Design the crosspiece that ties the two body plates of a rope-borne camera trolley together at the top. Datum: middle of the body, x along the rope, y across.
- The plates stand 70.7 mm apart and are 210 mm wide. Each offers M5 screws at x = -88, 0 and 88, 7 mm below the plates' top edge.
- On top, at x = 25, stands a rope guide with two M6 threads 22 mm apart along x. It may have to carry the machine's whole weight, 340 N, pulling upward on this part.
- A radio hangs below at x = -55, y = -20. Its 6.35 mm aerial jack passes up through the part, and it has two M3 threads 18 mm either side.
- A cable clip hangs below on an M4 screw at x = 25, y = -24.
- A wheel turns beneath; its top is 27 mm below the plates' top edge at x = 35.
- Rain; 40 a year.

The plates need a stiff spacer with square ends, and everything else can hang on it. A 14 mm slab of aluminium 6061-T6, milled to 204 x 70.7 mm, does both. Its 70.7 mm width sets the plates' distance. The ends stop 3 mm short of the plates' edges.

Three M5 threads, 12 mm deep, lie at mid thickness in each long side. The guide is screwed on from below through two 6.6 mm holes. Their heads sink 6 mm into 11 mm counterbores, so they stay clear of the wheel, which passes 13 mm below the underside. That leaves 8 mm of metal under each head, ample for the 170 N that each screw may have to hold.

The radio's jack goes through a 6.6 mm hole and its screws through two 3.4 mm holes from above. For the clip an M4 thread goes 8 mm up from the underside and stays blind, so no water comes through it.

The part in OpenSCAD (millimetres):

```openscad
// Top block. x and y count from the middle of the body, z up from the block's underside.

$fn = 96;

PLATE = 6.35;
ARM_GAP = 58;
CHEEK_OUT = ARM_GAP / 2 + PLATE;
BODY_HALF = 105;
BLOCK = 14;
TOP_SCREWS = [-88, 0, 88];
GUIDE_X = 25;
FOOT_SCREWS = [-11, 11];
ANTENNA = [-55, -20];
RADIO_SCREWS = [-18, 18];
LEAD_CLIP = [25, -24];
PITCH = [[4, 0.7], [5, 0.8]];
CLEAR = [[3, 3.4], [6, 6.6]];
EPS = 0.01;

// Round hollow from z = 0 down, open at the top.
module drill(d, depth) {
    translate([0, 0, -depth]) cylinder(d = d, h = depth + EPS);
}

// Blind threaded hole, with the core drilled three pitches deeper than the thread.
module tap(screw, depth) {
    pitch = lookup(screw, PITCH);
    drill(screw, depth);
    drill(screw - pitch, depth + 3 * pitch);
}

module through(d) {
    translate([0, 0, -EPS]) cylinder(d = d, h = BLOCK + 2 * EPS);
}

module slab(width, height, depth, r) {
    linear_extrude(depth)
        offset(r = r)
            square([width - 2 * r, height - 2 * r], center = true);
}

difference() {
    slab(2 * BODY_HALF - 6, 2 * CHEEK_OUT, BLOCK, 2);

    for (side = [-1, 1], x = TOP_SCREWS)
        translate([x, side * CHEEK_OUT, BLOCK / 2])
            rotate([-90 * side, 0, 0])
                tap(5, 12);

    for (x = FOOT_SCREWS)
        translate([GUIDE_X + x, 0, 0]) {
            rotate([180, 0, 0]) drill(11, 6);
            through(lookup(6, CLEAR));
        }

    translate(ANTENNA) {
        through(6.6);
        for (x = RADIO_SCREWS)
            translate([x, 0, 0]) through(lookup(3, CLEAR));
    }

    translate(LEAD_CLIP) rotate([180, 0, 0]) tap(4, 8);
}
```
